- Turns a small liquid valve from a geared motor and shows its position to an optical switch.
- Distances run rearward from the pump frame's front face, along the valve's axis, in mm.
- Motor shaft: 6 mm with a 0.5 deep flat, tip at 13; the gearhead's boss starts at 25.
- Valve: a 7.9 neck ends at 6.9, and as far forward as 6.1 once the valve is worn. Its cross slot is 2.7 wide, 4.8 deep and 1 off the axis; a spring of 8.8 bore surrounds it.
- At home, seen from the front, the slot runs level, above the axis, and the switch is on the right.
- The switch's gap is 5 wide, centred at 14, and spans radius 12 to 19.5.
- Room: a bay 33 wide, starting at 5.5.
- Three stops 120 degrees apart, one recognisable as home.
- Torque 0.14 N m, 0.39 at most.
- The valve pulls off forward and must go on one way only. Its screws reach 4.5 past its seat and must not catch when it is wrongly turned.
- 60 a year.

Hub, nose and position disc are one piece, so the disc cannot slip against the valve. It is turned from aluminium, its blade and notches are milled, and it is black anodised.

The nose is 8 mm across to pass inside the 8.8 mm spring. It ends in a blade 2.4 mm thick, which leaves 0.3 mm of play in the slot, with 0.5 mm chamfers to find it. The blade sits 1 mm off centre and enters 4.5 mm. Turned by half a turn it cannot enter, and holds the valve off by 4.5 mm, just the reach of M2.5 x 22 screws. With these it would fail once the valve is worn: its neck then ends up to 0.8 mm further forward, the valve is held off by only 3.7 mm, and the screws can catch. A longer blade cannot make this up, as the slot is only 0.3 mm deeper than the blade enters. The valve's designer is therefore asked for M2.5 x 20 screws, which reach 2.5 mm, one diameter of thread, and stay 1.2 mm short.

The disc is 31 mm across and 1 mm thick, 1 mm clear of the bay's walls. Three notches, 3.5 mm deep, mark the stops; the home notch is 4 mm wide and the others 2.

A 14 mm hub leaves 4 mm of wall for an M3 set screw on the shaft's flat.

The model, in CadQuery:

```python
"""Valve coupling. z runs forward from the pump frame's front face, so the brief's distances are negative here; y is up. The blade meets the valve's neck after the valve's spigot has entered its seat; wrongly turned, it holds the valve off by 4.5, or 3.7 once the valve is worn."""

from math import radians, tan
import cadquery as cq

BREAK, LEAD_IN = 0.3, 0.5
VALVE_SPIGOT = 6.4
PLUG_NECK_L = 5
PLUG_WASHER = (8, 11, 0.5)
PLUG_SPRING_FITTED = 2.4
CLIP_T = 0.6
CLIP_EDGE = 1
NOSE_D = 8
BLADE_T = 2.4
BLADE_L = 5
BLADE_IN = 4.5
BLADE_OFFSET = 1
DISC_D, DISC_T, NOTCH_W, INDEX_W, NOTCH_ROOT = 31, 1, 2, 4, 12  # position discs
VALVE_HUB_D, VALVE_HUB, VALVE_DISC_Y, VALVE_SET_Y, VALVE_SHAFT_D, VALVE_SHAFT_END = 14, (8.5, 24), 13, 19.5, 6, 13


def solid(outline):
    """A round piece without a bore, from the corners (diameter, z) of its section."""
    corners = [(0, outline[0][1]), *outline, (0, outline[-1][1])]
    return (
        cq.Workplane("XZ")
        .polyline([(d / 2, z) for d, z in corners])
        .close()
        .revolve(360, (0, 0, 0), (0, 1, 0))
    )


def notches(count, z):
    """The notches of a position disc with its underside at z; the wide one marks home."""
    length = DISC_D - 2 * NOTCH_ROOT
    step = 360 / count
    plane = cq.Workplane("XY", origin=(0, 0, z))
    home = plane.center(DISC_D / 2, 0).slot2D(length, INDEX_W).extrude(DISC_T)
    others = (
        plane.polarArray(DISC_D / 2, step, step, count - 1, fill=False)
        .slot2D(length, NOTCH_W)
        .extrude(DISC_T)
    )
    return home.union(others)


CLIP_Z = CLIP_EDGE - VALVE_SPIGOT
PLUG_SEAT = CLIP_Z + CLIP_T + PLUG_SPRING_FITTED + PLUG_WASHER[2]
PLUG_NECK = PLUG_SEAT - PLUG_NECK_L
BLADE_ROOT = PLUG_NECK + BLADE_IN - BLADE_L
VALVE_COUPLING_OUTLINE = [(VALVE_HUB_D - 1, -VALVE_HUB[1]), (VALVE_HUB_D, LEAD_IN - VALVE_HUB[1]), (VALVE_HUB_D, -VALVE_DISC_Y - DISC_T), (DISC_D, -VALVE_DISC_Y - DISC_T),
                          (DISC_D, -VALVE_DISC_Y), (VALVE_HUB_D, -VALVE_DISC_Y), (VALVE_HUB_D, -VALVE_HUB[0]), (NOSE_D, -VALVE_HUB[0]),
                          (NOSE_D, BLADE_ROOT + BLADE_L - LEAD_IN), (NOSE_D - 1, BLADE_ROOT + BLADE_L)]
VALVE_COUPLING_BORE = VALVE_HUB[1] - VALVE_SHAFT_END + 0.5

half = BLADE_T / 2
blade_plane = cq.Workplane("YZ", origin=(0, BLADE_OFFSET, BLADE_ROOT))
blade = (
    blade_plane
    .polyline([(half, 0), (half, BLADE_L - LEAD_IN), (half - LEAD_IN, BLADE_L), (LEAD_IN - half, BLADE_L), (-half, BLADE_L - LEAD_IN), (-half, 0)])
    .close()
    .extrude(NOSE_D, both=True)
)
beside_blade = (
    blade_plane.center(0, BLADE_L / 2)
    .rect(2 * NOSE_D, BLADE_L)
    .extrude(NOSE_D, both=True)
    .cut(blade)
)

# the shaft's bore, with a 118 degree drill's point
pilot_d = VALVE_SHAFT_D - 0.2
bore_end = VALVE_COUPLING_BORE - VALVE_HUB[1]
bore = solid([
    (VALVE_SHAFT_D + 2 * BREAK, -VALVE_HUB[1]),
    (VALVE_SHAFT_D, BREAK - VALVE_HUB[1]),
    (VALVE_SHAFT_D, bore_end),
    (pilot_d, bore_end),
    (pilot_d, bore_end + 0.5),
    (0, bore_end + 0.5 + pilot_d / 2 / tan(radians(59))),
][:-1] + [(0.0, bore_end + 0.5 + pilot_d / 2 / tan(radians(59)))]) if False else (
    cq.Workplane("XZ")
    .moveTo(0, -VALVE_HUB[1])
    .lineTo(VALVE_SHAFT_D / 2 + BREAK, -VALVE_HUB[1])
    .lineTo(VALVE_SHAFT_D / 2, BREAK - VALVE_HUB[1])
    .lineTo(VALVE_SHAFT_D / 2, bore_end)
    .lineTo(pilot_d / 2, bore_end)
    .lineTo(pilot_d / 2, bore_end + 0.5)
    .lineTo(0, bore_end + 0.5 + pilot_d / 2 / tan(radians(59)))
    .close()
    .revolve(360, (0, 0, 0), (0, 1, 0))
)

set_hole = cq.Workplane("XZ", origin=(0, 0, -VALVE_SET_Y)).circle(3 / 2).extrude(-VALVE_HUB_D)

result = (
    solid(VALVE_COUPLING_OUTLINE)
    .cut(beside_blade)
    .cut(notches(3, -VALVE_DISC_Y - DISC_T))
    .cut(bore)
    .cut(set_hole)
)
```
